Inside a ball-screw slide, this carriage joins four rail blocks and the nut to the load above; 300 are needed a year, for 1,420 N along the screw (4,260 N at the motor's peak) and 500 N of weight, with 130 N m that tips it lengthwise. From the screw axis and the carriage's middle, the blocks lie at ±31 along and ±42 across, 34 wide, their tops 3 above the axis, with M4 threads on 26 x 26. The nut has a 28 mm body, a flange 48 across and 10 thick, and six M5 screws on a 38 mm circle. The load sits 39 above the axis on M6 screws at ±31 along and dowels in the middle, all at ±57.5 across. A fixed cover 95 wide runs lengthwise from 25.5 to 35 above the axis, the housing's walls stand at ±60 to ±66.5 and end 12 above it, and its floor lies 31 below. Travel sensors on that floor, 12.5 to 24.5 to one side, reach up to 23.5 below the axis and must find metal within 4 mm above them. Two rubber buffers at each end, 10 across with M4 studs 6 long, sit at ±42 across and 11 above the axis.

The load must pass round the fixed cover, so the section is a plate with two wings, 17 mm wide, that rise beside it with 1.5 mm to spare. That section is constant along 126 mm, and 300 pieces use only 38 m of profile, so 6063-T6 is extruded and sawn. Block seats, wing tops and ends are then milled from 0.5 to 1 mm of stock.

Below the plate hangs a boss 48 mm wide, which leaves 1 mm to the blocks on each side. Its 28 mm bore takes the nut. The flange sinks into a 16 mm deep recess: flange and screw heads need 15 mm, so nothing projects and no stroke is lost. At the motor's peak the nut's six screws share 4,260 N, 710 N each, which is little for M5. The block screws are sunk from above to leave 12 mm under their heads. The tipping moment pulls with 130/0.062 = 2,100 N on two M6 screws, whose threads in the wings are 13.5 mm deep. Each end has two M4 threads for rubber buffers.

The model, in FreeCAD:

```python
"""Narrow carriage. x runs along the screw from the carriage's middle; z = 0 is the housing's underside, 39 below the screw axis."""

import math
import FreeCAD as App
import Part
from FreeCAD import Vector

DOWN = Vector(0, 0, -1)
RIGHT = Vector(1, 0, 0)
LEFT = Vector(-1, 0, 0)


def both(half, middle=0):
    return middle - half, middle + half


def grid(xs, ys, zs):
    """Every point with one of these x, y and z."""
    xs, ys, zs = ([v] if isinstance(v, (int, float)) else v for v in (xs, ys, zs))
    return [Vector(x, y, z) for x in xs for y in ys for z in zs]


def circle_of(diameter, angles):
    return [(diameter / 2 * math.cos(math.radians(a)), diameter / 2 * math.sin(math.radians(a))) for a in angles]


PITCH = {3: 0.5, 4: 0.7, 5: 0.8, 6: 1, 8: 1.25, 16: 2}
TAP_DRILL = {3: 2.5, 4: 3.3, 5: 4.2, 6: 5, 8: 6.8, 16: 14}
CLEAR = {3: 3.4, 4: 4.5, 5: 5.5, 6: 6.6, 8: 9}
COUNTERBORE = {3: 6.5, 4: 7.5, 5: 9, 6: 11, 8: 14}
DIAGONALS = (45, 135, 225, 315)
LEAD_IN = 0.5
DOWEL = 5
DOWEL_L = 12
WALL_T = 6.5
WALL_H = 51
WING_W = 17
MODULE_H = 78
LEDGE_Z = 17
SCREW_Z = 39
DECK_Z = 42
PLATE_Z = 62
BLOCK_HOLES = 26
BLOCK_INSET = 32
BUFFER_Z = 50
NUT_NOTCH = 16

half = 66.5  # half the housing's width
length = 126
nut = (28, 48, 40, 38, 5)  # DIN 69051: body, flange, flats, bolt circle, bolt

rail = half - 24.5
wing = half - 9
blocks = both(length / 2 - BLOCK_INSET)
nut_screws = circle_of(nut[3], (0, 180, *DIAGONALS))
block_screws = grid(
    [x + d for x in blocks for d in both(BLOCK_HOLES / 2)],
    [y + d for y in both(rail) for d in both(BLOCK_HOLES / 2)],
    MODULE_H,
)


def outline(corners, x):
    """A face across the screw at x, through corners (y, z) or (y, z, radius)."""
    points = [Vector(x, c[0], c[1]) for c in corners]
    ends, arcs = [], []
    for i, corner in enumerate(corners):
        here = points[i]
        if len(corner) == 2:
            ends.append((here, here))
            arcs.append(None)
            continue
        back = (points[i - 1] - here).normalize()
        ahead = (points[(i + 1) % len(points)] - here).normalize()
        angle = back.getAngle(ahead) / 2
        setback = corner[2] / math.tan(angle)
        start, stop = here + back * setback, here + ahead * setback
        middle = here + (back + ahead).normalize() * (corner[2] * (1 / math.sin(angle) - 1))
        ends.append((start, stop))
        arcs.append(Part.Arc(start, middle, stop).toShape())

    edges = []
    for i, arc in enumerate(arcs):
        if arc is not None:
            edges.append(arc)
        start, stop = ends[i][1], ends[(i + 1) % len(ends)][0]
        if (stop - start).Length > 1e-6:
            edges.append(Part.LineSegment(start, stop).toShape())
    return Part.Face(Part.Wire(edges))


def symmetric(side):
    return [*side, *[(-c[0], *c[1:]) for c in reversed(side)]]


def drilled(part, points, way, diameter, depth):
    return part.cut([Part.makeCylinder(diameter / 2, depth, p, way) for p in points])


def coned(part, points, way, wide, narrow, depth, below=0):
    return part.cut([Part.makeCone(wide / 2, narrow / 2, depth, p + way * below, way) for p in points])


def blind(part, points, way, diameter, depth):
    """A hole that ends in the drill's point."""
    part = drilled(part, points, way, diameter, depth)
    return coned(part, points, way, diameter, 0, 0.3 * diameter, depth)


def tapped(part, points, way, size, depth):
    part = drilled(part, points, way, size, depth)
    return blind(part, points, way, TAP_DRILL[size], depth + 2 * PITCH[size])


def counterbored(part, points, way, size, sink, depth):
    part = drilled(part, points, way, COUNTERBORE[size], sink)
    return drilled(part, points, way, CLEAR[size], depth)


def seat(part, points, way, diameter, depth):
    """A bore for a fit, with its lead-in."""
    part = drilled(part, points, way, diameter, depth)
    return coned(part, points, way, diameter + 2 * LEAD_IN, diameter, LEAD_IN)


def dowelled(part, points, way):
    """Reamed holes that take half a dowel."""
    part = seat(part, points, way, DOWEL, DOWEL_L / 2)
    return blind(part, points, way, DOWEL - 0.2, DOWEL_L / 2 + 1)


def carriage_section():
    """Nut boss, deck and two wings."""
    boss, deck, out = nut[1] / 2, half - WALL_T - 1, half - 0.5
    return symmetric([
        (boss, LEDGE_Z, 2),
        (boss, DECK_Z),
        (deck, DECK_Z),
        (deck, WALL_H + 2, 1),
        (out, WALL_H + 2, 1),
        (out, MODULE_H),
        (out - WING_W, MODULE_H),
        (out - WING_W, PLATE_Z, 1),
    ])


end, top, notch = length / 2, MODULE_H, nut[1] / 2 + 0.5
face = end - NUT_NOTCH

carriage = outline(carriage_section(), -end).extrude(Vector(length, 0, 0))
carriage = drilled(carriage, [Vector(end, 0, SCREW_Z)], LEFT, 2 * notch, NUT_NOTCH)
carriage = seat(carriage, [Vector(face, 0, SCREW_Z)], LEFT, nut[0], 48)
carriage = drilled(carriage, [Vector(face, 0, SCREW_Z)], LEFT, nut[0] - 1, length)
carriage = tapped(carriage, [Vector(face, y, SCREW_Z + z) for y, z in nut_screws], LEFT, nut[4], 12)
carriage = counterbored(carriage, block_screws, DOWN, 4, MODULE_H - DECK_Z - 12, MODULE_H - DECK_Z)
carriage = tapped(carriage, grid(blocks, both(wing), top), DOWN, 6, 13.5)
carriage = dowelled(carriage, grid(0, both(wing), top), DOWN)
for x, way in ((-end, RIGHT), (end, LEFT)):
    carriage = tapped(carriage, grid(x, both(rail), BUFFER_Z), way, 4, 8)

result = carriage.removeSplitter()
Part.show(result)
```
